Turning a stainless 3/8-20 Acme screw must raise a small lifter by 1.27 mm a turn, with no more than 0.1 mm of lost motion. The nut for it sits in a carrier whose rear face is zero: ahead of that is a bore 13 mm across and 8.5 mm deep, and around it are three M2.5 threads, 5 mm deep, on an 18 mm circle, for screws 6 mm long. The screw is right-handed, 9.525 mm outside and 7.9 mm at the root, greased, and runs in air. At the bottom of the travel the nut's rear face meets a flat acetal washer with a 17 mm bore, and no screw head may touch it; the bore around it is 26 mm. The nut pushes 60 N in service, 250 N at peak and 670 N in a jam, for 500,000 cycles. Annual quantity: 150.

Phosphor bronze runs well against stainless, which would gall on itself. The nut is turned and threaded in the lathe.

A 12.96 mm spigot, 8 mm long, centres it in the carrier, and a 25 mm flange, 4.5 mm thick, takes the thrust. Counterbores 2.7 mm deep sink the 2.5 mm screw heads below the rear face, so the washer meets flat bronze.

The thread runs through all 12.5 mm. Between its 1 mm chamfers about eight turns bear, each with 17 mm² of flank. A jam then gives 670 / 137 = 4.9 MPa and normal service 0.4 MPa.

The bore is 8.3 mm and the thread's root 9.9 mm, so the screw touches neither and bears on the flanks alone. The flanks leave 0.05 mm of backlash, half of what is allowed.

The model, in CadQuery:

```python
"""Drive nut. z = 0 is the spigot's front end, and z runs to the rear; the carrier's rear face lies at z = 8."""

import math
import cadquery as cq

CLEARANCE = {2: 2.4, 2.5: 2.9, 3: 3.4, 4: 4.5, 5: 5.5, 6: 6.6}
COUNTERBORE = {2.5: (5.3, 2.7), 3: (6, 3.2)}  # across, deep
PLAY = 0.04  # off the shaft, in running fits and pilots
EDGE = 0.3
LEAD_IN = 0.5
LIFT_UP = 17
SCREW_LEAD = 1.27
ACME_ANGLE = 29
NUT_BORE = 8.3
NUT_ROOT_D = 9.9
ACME_ROOT_W = 0.4
FLANGE_T = 15
FLANGE_RECESS = 3
SMALL_T = 14
NECK_FREE = 28
NECK_SOCKET = 5
NECK_HEAD_T = 3
NECK_SPIGOT_L = 10
NECK_L = NECK_SOCKET + NECK_FREE + NECK_HEAD_T + NECK_SPIGOT_L
BODY_L = 70
BODY_SOCKET = 10.5
BODY_LIP_T = 1
BRONZE_BUSH_L = 16
STOP_T = 1.5
HEAD_D = 25
HEAD_L = 9
NUT_D, NUT_L, NUT_FLANGE_T = 13, 8, 4.5
NUT_SCREW = 2.5
NUT_SCREW_R = 9
NUT_SCREW_START = 90
BEARING_SEAT = 13.5
SCREW_THREAD_L = 33
SCREW_RELIEF_W = 2.5
SCREW_COLLAR_L = 2
PLATE_T = 6.5
PLATE_PILOT_H = 3
X_SMALL = FLANGE_T - FLANGE_RECESS
X_NECK = X_SMALL + SMALL_T - NECK_SOCKET
X_BODY = X_NECK + NECK_L - NECK_SPIGOT_L
X_FRONT_STOP = X_BODY + BODY_SOCKET + BRONZE_BUSH_L + BODY_LIP_T
X_HEAD = X_FRONT_STOP + STOP_T + LIFT_UP
X_NUT = X_HEAD + HEAD_L - NUT_L
X_PLATE = X_BODY + BODY_L
X_HOUSING = X_PLATE + PLATE_T
X_BEARING = X_HOUSING + PLATE_PILOT_H - BEARING_SEAT
X_SCREW = X_BEARING - SCREW_COLLAR_L - SCREW_RELIEF_W - SCREW_THREAD_L
NUT_PHASE = (X_SCREW - X_NUT + SCREW_LEAD / 2) % SCREW_LEAD  # the nut's grooves face the screw's crests


def acme_turn(root_d, open_d):
    """One turn of an Acme thread's groove, from +x at z = 0."""
    mouth = ACME_ROOT_W + abs(open_d - root_d) * math.tan(math.radians(ACME_ANGLE / 2))
    path = cq.Wire.makeHelix(SCREW_LEAD, SCREW_LEAD, root_d / 2)
    return (
        cq.Workplane("XZ")
        .polyline([
            (root_d / 2, -ACME_ROOT_W / 2),
            (open_d / 2, -mouth / 2),
            (open_d / 2, mouth / 2),
            (root_d / 2, ACME_ROOT_W / 2),
        ])
        .close()
        .sweep(path, isFrenet=True)
    )


spigot = cq.Workplane("XY").circle((NUT_D - PLAY) / 2).extrude(NUT_L).faces("<Z").chamfer(LEAD_IN)
nut = (
    cq.Workplane("XY", origin=(0, 0, NUT_L))
    .circle(HEAD_D / 2)
    .extrude(NUT_FLANGE_T)
    .edges("%CIRCLE")
    .chamfer(EDGE)
    .union(spigot)
    .faces(">Z")
    .workplane(origin=(0, 0, 0))
    .hole(NUT_BORE)
    .faces("<Z or >Z")
    .edges(cq.selectors.RadiusNthSelector(0))
    .chamfer(1)
)

turn = acme_turn(NUT_ROOT_D, NUT_BORE - 0.2)
for k in range(-2, math.ceil((NUT_L + NUT_FLANGE_T) / SCREW_LEAD) + 1):
    nut = nut.cut(turn.translate((0, 0, NUT_PHASE + k * SCREW_LEAD)))

nut = (
    nut.faces(">Z")
    .workplane(origin=(0, 0, 0))
    .polarArray(NUT_SCREW_R, NUT_SCREW_START, 360, 3)
    .cboreHole(CLEARANCE[NUT_SCREW], *COUNTERBORE[NUT_SCREW], depth=NUT_FLANGE_T)
)

result = nut
```
